A box-shaped rabbit robot opens at the top with two lids, one hinged on each side wall. This part joins a lid to its wall and forms the lid's upper skin. Two are needed a year.

Measured from the side wall's top edge and inner face:
- The wall's inside is flat for 99 mm ahead of its middle and 97.5 mm behind, between corner folds.
- The box's middle is 100.5 mm away. The lid must stop short of it in every position.
- A stiffening panel, 3 mm thick and 203 mm long, is fixed under the lid. Pressed flat, it must lie on the end walls, which are level with the side wall's top.
- Left alone, the lid rises 10 degrees towards the middle.
- It opens by hand through about 100 degrees, a few times a day, in a dry room.

A separate hinge would add pieces and show, so one strip of 0.4 mm kraft card is both skin and hinge. It is laser-cut and creased; card this thin folds at a 1 mm inside radius.

The first flat is 16 mm: 14 mm glued inside the wall and 2 mm standing above it. With the 1 mm radius, a lid pressed level has its underside 3 mm above the wall, exactly the stiffening panel's thickness. The panel then lies flat on the end walls without straining the crease.

The fold is 80 degrees, which leaves the lid rising by 10. The lid's flat is 98.5 mm long and ends 2.3 mm short of the middle at rest, and 0.6 mm short when pressed level.

The width is 194 mm. That keeps the glued lap on the flat of the wall, with 0.5 mm to spare at the rear corner fold.

The part in OpenSCAD (millimetres):

```openscad
// Flap liner. X runs up the wall from the lap's lower edge, 14 mm below the wall's top. Y runs along the wall from its middle.
// Z = 0 is the wall's inner face, and Z runs towards the box's middle. WALL_TOP and CREASE_Z are heights above the floor.

$fn = 96;

LINER = 0.4;
WALL_TOP = 244;
FLAP_PITCH = 10;  // the creases spring back so far
FLAP_LENGTH = 98.5;
FLAP_WIDTH = 194;
FLAP_CREASE = 1;
FLAP_LAP = 14;  // glued inside the side wall
FLAP_CORE = 3;
CREASE_Z = WALL_TOP + FLAP_CORE - FLAP_CREASE;

// One side of a strip that starts along +X, bends up by angle at the given radius about centre, and runs on straight.
function folded_side(centre, radius, angle, length) =
    let (steps = ceil($fn * angle / 360))
    concat(
        [[0, centre.y - radius]],
        [for (i = [0:steps])
            let (a = angle * i / steps)
            centre + radius * [sin(a), -cos(a)]],
        [centre + radius * [sin(angle), -cos(angle)] + length * [cos(angle), sin(angle)]]
    );

// Edge view of a strip with its underside on Y = 0: a flat start, a bend with an inside radius, and a flat end.
module folded(thickness, start, angle, radius, length) {
    centre = [start, thickness + radius];
    under = folded_side(centre, radius + thickness, angle, length);
    upper = folded_side(centre, radius, angle, length);
    polygon(concat(under, [for (i = [len(upper) - 1:-1:0]) upper[i]]));
}

rotate([90, 0, 0])
    linear_extrude(height = FLAP_WIDTH, center = true)
        folded(LINER, FLAP_LAP + CREASE_Z - WALL_TOP, 90 - FLAP_PITCH, FLAP_CREASE, FLAP_LENGTH);
```
